A robot's elbow casting is open along a flat joint plane, and this piece closes it. Set x along the plane towards the wrist, y across and z up from the plane.

The opening runs from x = −115 to 117, between flanks at y = ±55 whose outside the cover should continue. M3 threads enter the flanks sideways at x = −31 and 34, 5 mm below the plane, two on each side. Inside, a motor 40 mm wide rises to z = 42 near x = 0, and its leads rise to about 47 near x = −57. When the elbow folds, the sides of the upper arm pass at y = ±62, so nothing may reach them, screw heads included. There's no load beyond handling. It must keep classroom dust out and come off for service. 200 a year.

The threads run sideways, so the cover needs something that reaches down past the joint. I give it a band along each flank, from x = −100 to 104, which laps the casting by 10 mm. The lap also covers the joint line there against dust.

The bands are 2.5 mm thick and end at y = ±58. An M3 button head adds 1.7 mm, which leaves 2.3 mm to the arm's sides. A cap screw's head, 3 mm high, would leave only 1 mm.

The bands' inner faces stand 0.55 mm off the flanks at the joint, because the flanks are left as cast and painted. Across 110 mm the casting may well be 0.5 mm over size and the moulding 0.3 mm under, and paint adds about 0.1 mm a side, which together take 0.5 mm a side. With bands only 0.05 mm off the flanks, the cover wouldn't go over every casting. The screws draw the bands in.

It is ABS, injection moulded with a 2.5 mm wall and painted. The mould opens square to the joint plane, and all flanks have draft in that direction. The four 3.4 mm screw holes lie across it. Moulding them would need slides, so they are drilled in a jig afterwards, which is little work at 200 a year. The crown follows the casting's outline over the motor and leads.

The part in CadQuery (millimetres):

```python
"""Elbow cover."""

import math
import cadquery as cq

DRAFT = math.tan(math.radians(1.1))
COVER_WALL = 2.5  # moulded covers
CLEAR = {3: 3.4, 4: 4.5, 5: 5.5, 6: 6.6, 10: 11}  # ISO 273


def around(circles, z=0):
    """The outline that runs anticlockwise round circles (x, y, r) on their tangents. A negative r is a hollow."""
    normals = [math.atan2(b[1] - a[1], b[0] - a[0]) - math.acos((a[2] - b[2]) / math.dist(a[:2], b[:2])) for a, b in zip(circles, circles[1:] + circles[:1])]
    point = lambda c, t: cq.Vector(c[0] + c[2] * math.cos(t), c[1] + c[2] * math.sin(t), z)
    edges = []
    for k, c in enumerate(circles):
        start, end = normals[k - 1], normals[k]
        sweep = (end - start) % math.tau if c[2] > 0 else -((start - end) % math.tau)
        edges.append(cq.Edge.makeThreePointArc(point(c, start), point(c, start + sweep / 2), point(c, end)))
        edges.append(cq.Edge.makeLine(point(c, end), point(circles[(k + 1) % len(circles)], end)))
    return cq.Wire.assembleEdges(edges)


def cornered(corners, z=0, inset=0):
    """The outline through corners (x, y, radius), anticlockwise. inset: one size, or one for the side after each corner."""
    count = len(corners)
    insets = inset if isinstance(inset, list) else [inset] * count
    ways = [(cq.Vector(corners[(k + 1) % count][:2]) - cq.Vector(corners[k][:2])).normalized() for k in range(count)]
    circles = []
    for k, (x, y, r) in enumerate(corners):
        a, b = ways[k - 1], ways[k]
        turn, mean = a.cross(b).z, (insets[k - 1] + insets[k]) / 2
        r = max(r - mean, min(r, 2)) if turn > 0 else -max(r + mean, min(r, 2))
        centre = cq.Vector(x, y) + (b * (insets[k - 1] + r) - a * (insets[k] + r)) * (1 / turn)
        circles.append((centre.x, centre.y, r))
    return around(circles, z)


def oblong(x0, x1, y0, y1, r):
    return [(x0, y0, r), (x1, y0, r), (x1, y1, r), (x0, y1, r)]


def lofted(*runs):
    """One solid from runs of outlines. Each run is a smooth band, and starts where the one before it ends."""
    faces = [cq.Face.makeFromWires(runs[0][0]), cq.Face.makeFromWires(runs[-1][-1])]
    for run in runs:
        band = cq.Solid.makeLoft(run, len(run) == 2)
        faces += cq.Workplane(obj=band).faces("not |Z").vals()
    return cq.Solid.makeSolid(cq.Shell.makeShell(faces)).fix()


def drafted(corners, z0, z1, slope=DRAFT):
    """A prism that narrows from z0 to z1."""
    return cq.Solid.makeLoft([cornered(corners, z0), cornered(corners, z1, slope * abs(z1 - z0))], True)


def pillow(corners, edges, straight, half, inset=0):
    """A body about z = 0: drafted up to straight, then curving in by edges (a size for each side) to flat faces at half."""
    level = lambda z, f: cornered(corners, z, [inset + DRAFT * abs(z) + f * e for e in edges])
    curve = [(straight + (half - straight) * s, s**2.2) for s in (0, 0.3, 0.58, 0.81, 1)]
    low, high = [level(-z, f) for z, f in curve[::-1]], [level(z, f) for z, f in curve]
    middle = level(0, 0)
    return lofted(low, [low[-1], middle], [middle, high[0]], high)


ELBOW_HALF, ELBOW_STRAIGHT = 55, 34
ELBOW_OUTLINE = [(115, 21, 5), (125, 138, 8), (105, 153, 14), (-104, 147, 54), (-91, 32, 30), (-26, -30, 12), (22, -38, 12), (56, -6, 12), (56, 21, 5)]
ELBOW_EDGES = [9, 11, 13, 14, 10, 6, 6, 6, 25]
SEAM_ANGLE = 23.7
SEAM_AT = (13, 94.5)
BAND_W = 13
BAND_T = 2.5
BAND_PLAY = 0.5  # a side, as the housing's flanks are left as cast and painted
SEAM = cq.Location((*SEAM_AT, 0), (0, 0, 1), SEAM_ANGLE)  # X along the seam, Y toward the cover
SEAM_FACE = SEAM * cq.Location((0, 0, 0), (1, 0, 0), -90)
BAND_SCREWS = [(-31, -5), (34, -5)]


def elbow_body(inset=0):
    return pillow(ELBOW_OUTLINE, ELBOW_EDGES, ELBOW_STRAIGHT - inset / 3, ELBOW_HALF - inset, inset)


BAND_ENDS, BAND_LEDGE = (-100, 104), 3


def elbow_cover_faces():
    """Built on the seam. A band on each side laps the housing and takes the screws."""
    on_seam, (x0, x1), edge = SEAM_FACE.inverse, BAND_ENDS, ELBOW_HALF + BAND_PLAY + BAND_T
    flanks = lambda half, z: cq.Workplane(obj=drafted(oblong(-200, 200, -half, half, 3), z, 130, slope=0.95 * DRAFT))

    outer = cq.Workplane(obj=elbow_body().moved(on_seam)).intersect(flanks(ELBOW_HALF - 0.1, 0), clean=False)
    for side in (1, -1):
        ledge = drafted(oblong(x0, x1, *sorted((side * edge, side * (ELBOW_HALF - 12))), 2), 0, BAND_LEDGE, slope=0.25)
        band = drafted(oblong(x0, x1, *sorted((side * edge, side * (ELBOW_HALF + BAND_PLAY + 0.05))), 1), 0, BAND_LEDGE - BAND_W, slope=0.6 * DRAFT)
        outer = outer.union(cq.Workplane(obj=ledge), clean=False).union(cq.Workplane(obj=band), clean=False)

    inner = cq.Workplane(obj=elbow_body(COVER_WALL).moved(on_seam)).intersect(flanks(ELBOW_HALF - COVER_WALL - 0.1, -1), clean=False)
    return outer.clean(), inner


outside, inside = elbow_cover_faces()
screw_holes = cq.Workplane("XZ").pushPoints(BAND_SCREWS).circle(CLEAR[3] / 2).extrude(ELBOW_HALF + 5, both=True)

result = outside.cut(inside, clean=False).cut(screw_holes, clean=False)
```
